Carries one 3.5-inch drive in a hot-swap bay. Datum: middle of the bay's mouth; x right, y inwards, z up, in mm.

- Bay 106.75 wide; runners at z −13.35; 27.2 of free height.
- Drive: 101.6 wide, connector end at y 165.5, 6-32 side holes 28.5 and 130.1 from that end, 6.35 above its base.
- Rear stop: a tab at the left, bent from the bay's side with an inside radius of 1, front face y 168, meeting about 5.7 of the wall's height. Lever force 300 N.
- The next tray's claw stands over the right wall's path, 1.6 above the middle; a key sits above it.
- Front bezel: back at y 12, screws at x −32 and 25.2, z 0.
- Light guide inside the right wall: 1.6 pegs at y 60, 84, 108, z −3.2.
- Cooling air enters through the front; the front must shield.
- A 76 mm strip of spring fingers sticks to the back of the pan's front, above z 10.3, and closes the gap to the metal above, at z 14.85.
- 24,000 a year, eight per server.

At 24,000 a year a progressive die pays. The pan is one piece of 0.7 mm galvanised HX340LAD steel, since drive and bay leave only 2.6 mm a side for wall, screw head and play.

It is 106 mm wide. At the drive's screws the walls are dimpled inwards by 1.3 mm. The dimples meet the drive with 0.2 mm of play, and flat screw heads lie inside them, clear of the bay.

The left wall is full height. The right one stops 0.4 mm above the middle, so it passes 1.2 mm under the next tray's claw and below the key.

Both walls end in tails that taper and toe in by 1.1 mm, so the tray finds the bay. The left tail meets the stop: 300 N on 5.7 × 0.7 mm is 75 MPa at its tip. The toe-in bends it as well: 300 N × 1.1 mm, carried by about 15 mm of the tail's height at the knee, brings the stress there to about 300 MPa, and plain galvanised steel can yield at 250 MPa, so a tail of it could take a set. The toe-in must stay above 1 mm, or the tail of a tray that lies against the bay's left side lands in the stop's bend and is wedged inwards. So the toe-in stays, and the pan is of HX340LAD, which yields at 340 MPa or more. This steel springs back further than the plain one, so the die must overbend it more.

The front is folded up as a shield, with 33 square holes of 5 mm for air and a cut-out for the light guide. Two 70 × 50 mm windows lighten the floor.

The model, in FreeCAD:

```python
"""Tray pan."""

import FreeCAD as App
import Part
from FreeCAD import Vector

SIDES = (-1, 1)


def row(middle, pitch, count):
    return [middle + (k - (count - 1) / 2) * pitch for k in range(count)]


def grid(xs, ys):
    return [(x, y) for x in xs for y in ys]


T = 1
TAPPING_CLEAR = 2.5
CAGE_DEPTH = 169
TRAY_W, TRAY_H, PAN_T, BEZEL_BACK = 106, 26.7, 0.7, 12  # sheet: galvanised HX340LAD, for the load on the left tail
DRIVE_W = 101.6
DRIVE_END = 165.5
PAN_END = 153
CLAW_Z = 3.6
CLAW_T = 4.4
BEZEL_SCREWS, DRIVE_LAMP_X, DRIVE_LAMP_Z = [(-32, 0), (25.2, 0)], 47.5, 2.3
PIPE_H = 2
PIPE_ZS = (-0.5, 3.2)
PIPE_PEGS = grid(row(84, 24, 3), [-3.2])


def block(xs, ys, zs):
    spans = (xs, ys, zs)
    corner = Vector(*[min(s) for s in spans])
    return Part.makeBox(*[abs(b - a) for a, b in spans], corner)


def fold(path, t, length):
    """Bent sheet: path is one face, and the metal lies to its left."""
    face = [Vector(*p) for p in path]
    ways = [(b - a).normalize() for a, b in zip(face, face[1:])]
    normals = [Vector(-w.y, w.x, 0) for w in ways]
    front, back = [face[0]], [face[0] + normals[0] * t]
    for p, m, n in zip(face[1:-1], normals, normals[1:]):
        r = 2 * t if m.cross(n).z > 0 else -t
        centre = p + (m + n) * (r / (1 + m.dot(n)))
        middle = (m + n).normalize()
        front += [centre - v * r for v in (m, middle, n)]
        back += [centre - v * (r - t) for v in (m, middle, n)]
    front.append(face[-1])
    back.append(face[-1] + normals[-1] * t)

    edges = [Part.LineSegment(front[k], back[k]).toShape() for k in (0, -1)]
    for points in (front, back):
        edges += [Part.LineSegment(*points[k:k + 2]).toShape() for k in range(0, len(points), 3)]
        edges += [Part.Arc(*points[k:k + 3]).toShape() for k in range(1, len(points) - 1, 3)]
    outline = Part.Wire(Part.sortEdges(edges)[0])
    return Part.Face(outline).extrude(Vector(0, 0, length))


x, z, shield = TRAY_W / 2, -TRAY_H / 2, (BEZEL_BACK, BEZEL_BACK + PAN_T)
drive_holes = grid((DRIVE_END - 28.5, DRIVE_END - 28.5 - 101.6), [z + PAN_T + 6.35])  # drive 3.5, 6-32
tops = (-z - 0.2, CLAW_Z - CLAW_T / 2 - 1)  # the right wall passes under the next tray's claw

pan = fold([(-x, tops[0]), (-x, z), (x, z), (x, tops[1])], PAN_T, PAN_END - BEZEL_BACK - 2)
pan.Placement = App.Placement(Vector(0, PAN_END, 0), App.Rotation(Vector(1, 0, 0), 90))

for side, top, tail in zip(SIDES, tops, (tops[0], PIPE_ZS[0] - PIPE_H)):  # the bezel bears on the walls' ends
    wall = (side * x, side * (x - PAN_T))
    pan = pan.fuse(block(wall, (BEZEL_BACK, BEZEL_BACK + 2), (z + 2, top)))
    knee, tip = PAN_END + 8, CAGE_DEPTH - T - 0.25  # each wall ends in a tapered tail that toes in
    pan = pan.fuse(block(wall, (PAN_END - 1, PAN_END + 2), (z + 2, tail)))
    path = [(side * x, PAN_END + 1.5), (side * x, knee), (side * (x - 1.1), tip)][::side]
    pan = pan.fuse(fold(path, PAN_T, tail - z - 0.25).translated(Vector(0, 0, z + 0.25)))
    for edge, way in ((z + 0.25, 1), (tail, -1)):
        corners = [(knee + 0.8, edge), (tip + 0.1, edge), (tip + 0.1, edge + way * 2.5)]
        points = [Vector(side * (x - 3), py, pz) for py, pz in corners]
        taper = Part.Face(Part.makePolygon(points + points[:1]))
        pan = pan.cut(taper.extrude(Vector(side * 3, 0, 0)))

front = fold([(BEZEL_BACK, -z - 0.2), (BEZEL_BACK, z), (BEZEL_BACK + 5, z)], PAN_T, 2 * x - 5)
front.Placement = App.Placement(Vector(2.5 - x, 0, 0), App.Rotation(Vector(1, 1, 1), 120))
pan = pan.fuse(front)

cuts = [
    block((px - 2.5, px + 2.5), shield, (pz - 2.5, pz + 2.5))
    for px, pz in grid(row(-3.5, 6.2, 8) + [-45.5, -39.3, 41], row(0.6, 7, 3))
]
cuts.append(block((DRIVE_LAMP_X - 2, x - 2), shield, row(0, 2 * DRIVE_LAMP_Z + 2 * PIPE_H, 2)))
for py, pz in PIPE_PEGS:
    cuts.append(Part.makeCylinder(1.7 / 2, PAN_T, Vector(x - PAN_T, py, pz), Vector(1, 0, 0)))
for px, pz in BEZEL_SCREWS:
    cuts.append(Part.makeCylinder(TAPPING_CLEAR / 2, PAN_T, Vector(px, BEZEL_BACK, pz), Vector(0, 1, 0)))
for px, py in grid([0], (55, 117)):
    window = block((px - 35, px + 35), (py - 25, py + 25), (z, z + PAN_T))
    upright = [e for e in window.Edges if abs(e.tangentAt(e.FirstParameter).z) > 0.5]
    cuts.append(window.makeFillet(5, upright))
pan = pan.cut(cuts)

# Embossed; the dimple stands on the wall's inner face
d, h = 6, x - PAN_T - DRIVE_W / 2 - 0.2
for side in SIDES:
    inward = Vector(-side, 0, 0)
    for py, pz in drive_holes:
        boss = Part.makeCone(d / 2 + h, d / 2, h, Vector(side * (x - PAN_T), py, pz), inward)
        hollow = Part.makeCone(d / 2 + h, d / 2, h, Vector(side * x, py, pz), inward)
        pan = pan.fuse(boss).cut(hollow)
for py, pz in drive_holes:
    pan = pan.cut(Part.makeCylinder(4.2 / 2, 2 * x, Vector(-x, py, pz), Vector(1, 0, 0)))  # a flat head lies in the dimple

result = pan.removeSplitter()
Part.show(result)
```
